After use, 96 pipette tips have to be pushed off their nozzles. The drive is small: no more than about 200 N should act on the tips at any moment, though each holds with 10 N.

Datum: centre of the plane against which this part rests when up; depths run downward.

- Nozzles: 12 x 8 grid at 9 mm pitch, 5.8 mm in diameter near the rest position and thinner below.
- Tips: collars 7.2 mm outside with a 5.35 mm bore, tops at depth 13.5. Pushed 0.5 mm, a tip has lost nearly all its grip, but each must be pushed at least 4 mm.
- Four push pins stand on the top face at x = ±45, y = ±18, 4 mm in diameter with M2.5 threads in their ends.
- Travel: 15 mm straight down, then back up.

Ethanol wiping. One per instrument, 300 a year.

All tips together would need 960 N, so they must leave in turn. The underside is stepped: each pair of columns nearer the middle lies 0.5 mm higher than the last. The outermost 16 tips go first and the middle 16 last, with 160 N at a time.

The plate is 5 mm thick. After 15 mm its outer face has pushed the collars 15 + 5 - 13.5 = 6.5 mm, and the middle, 2.5 mm higher, still 4 mm.

Holes of 6.1 mm clear the nozzles by 0.15 mm all round and leave a rim to press on each collar.

I mill it from 6061-T6. The middle is thinnest, 2.5 mm between the holes, but 3 mm rims along both long edges keep full height. With 80 N at each pair of pins, the stress there is about 90 MPa, acceptable for this alloy. Screw heads sink 3 mm into the underside.

The model, in CadQuery:

```python
"""Stripper. z = 0 is the outer face of its underside and z points up; the brief's datum is the middle of the top face, z = 5."""

import cadquery as cq

SIDES = (-1, 1)
CLEARANCE = {2.5: 2.7, 3: 3.4, 4: 4.5, 5: 5.5, 6: 6.6}
COUNTERBORE = {2.5: 5, 3: 6.5, 4: 8, 5: 10, 6: 11}


def pairs(x, *others):
    return [(side * x, other) for side in SIDES for other in others]


def corners(x, y):
    return pairs(x, -y, y)


def sink(d):
    return d + 0.5


PITCH, COLUMNS, ROWS = 9, 12, 8  # wells 96
STRIPPER, STRIPPER_T, STRIPPER_HOLE, STEP_R = (112, 78, 2), 5, 6.1, 4
STRIPPER_STEPS = [(COLUMNS - 2 * k, 0.5 * k) for k in range(1, COLUMNS // 2)]  # columns, depth: tips leave in six groups of 16
PINS = corners(45, 18)


def slab(size, height):
    """A rounded rectangle (length, width, radius), extruded from z = 0."""
    length, width, radius = size
    return cq.Workplane("XY").rect(length, width).extrude(height).edges("|Z").fillet(radius)


plate = slab(STRIPPER, STRIPPER_T)
for columns, depth in STRIPPER_STEPS:
    plate = plate.cut(slab((columns * PITCH, ROWS * PITCH, STEP_R), depth))

plate = (
    plate.faces("<Z")
    .workplane(origin=(0, 0, 0))
    .pushPoints(PINS)
    .cboreHole(CLEARANCE[2.5], COUNTERBORE[2.5], sink(2.5))
)
plate = (
    plate.faces(">Z")
    .workplane(origin=(0, 0, 0))
    .rarray(PITCH, PITCH, COLUMNS, ROWS)
    .hole(STRIPPER_HOLE)
)

result = plate
```
